We need 4,000 a year of a rail that spans the 440 mm between the front posts of a painted bedside cabinet, one at the top and one near the foot. The posts' inner faces are 43 mm deep from the case front; above each rail lies a 15 mm board, and across its front lies a moulding. The upper moulding is level with the rail's top and is 30 mm thick for 13 mm down, then only 12 mm, while the lower one is 17 mm thick over the rail's whole height. The rail must hold board and moulding firmly with nothing showing on their outer faces, can be reached only from below and behind, and may have 500 N at its middle.

One pattern serves both places: pine, 440 mm long, 37 deep and 30 high. With 500 N at the middle, and allowing for the screw hole there, bending is about 12 MPa, well inside what sound pine takes.

Each end has two holes for 6 mm dowels, 10 mm in from the front and rear faces and 20 mm deep. Two dowels stop the rail twisting, which one would not.

Three countersunk holes run up through the rail, at the middle and 160 mm to each side. A 40 mm screw then enters the board by 10 mm and stays under its surface. Two more run forward, 110 mm either side of the middle, where a 50 mm screw goes 13 mm into the moulding. They sit 10 mm below the top face, because lower down the upper moulding thins to 12 mm and the screw would come through.

The model, in OpenSCAD:

```openscad
// Front cross rail.

$fn = 96;

WIDTH = 500;
STILE_W = 43;
STILE_T = 30;
PLY_T = 6;
CROSS_H = 30;
DOWEL_D = 6;
DOWEL_OUT = 20;
CLEAR_D = 4;
HEAD_D = 7;
RAIL_DOWELS = [10, 27];
BOARD_PLACES = [-160, 0, 160];
RAIL_PLACES = [-110, 110];
SCREW_DOWN = 10;
INNER_W = WIDTH - 2 * STILE_T;
RAIL_W = STILE_W - PLY_T;

eps = 0.01;

// Screw hole along +z, with a 90 degree countersink at z = 0
module screw_hole(length) {
    translate([0, 0, -eps])
        cylinder(h = length + 2 * eps, d = CLEAR_D);
    translate([0, 0, -eps])
        cylinder(h = HEAD_D / 2 + eps, r1 = HEAD_D / 2 + eps, r2 = 0);
}

difference() {
    translate([0, -INNER_W / 2, -CROSS_H])
        cube([RAIL_W, INNER_W, CROSS_H]);

    // Dowel holes in both ends
    for (x = RAIL_DOWELS, y = [-INNER_W / 2, INNER_W / 2])
        translate([x, y, -CROSS_H / 2])
            rotate([90, 0, 0])
                cylinder(h = 2 * DOWEL_OUT, d = DOWEL_D, center = true);

    // Board screws, from below
    for (y = BOARD_PLACES)
        translate([RAIL_W / 2, y, -CROSS_H])
            screw_hole(CROSS_H);

    // Rail screws, from the inner face
    for (y = RAIL_PLACES)
        translate([RAIL_W, y, -SCREW_DOWN])
            rotate([0, -90, 0])
                screw_hole(RAIL_W);
}
```
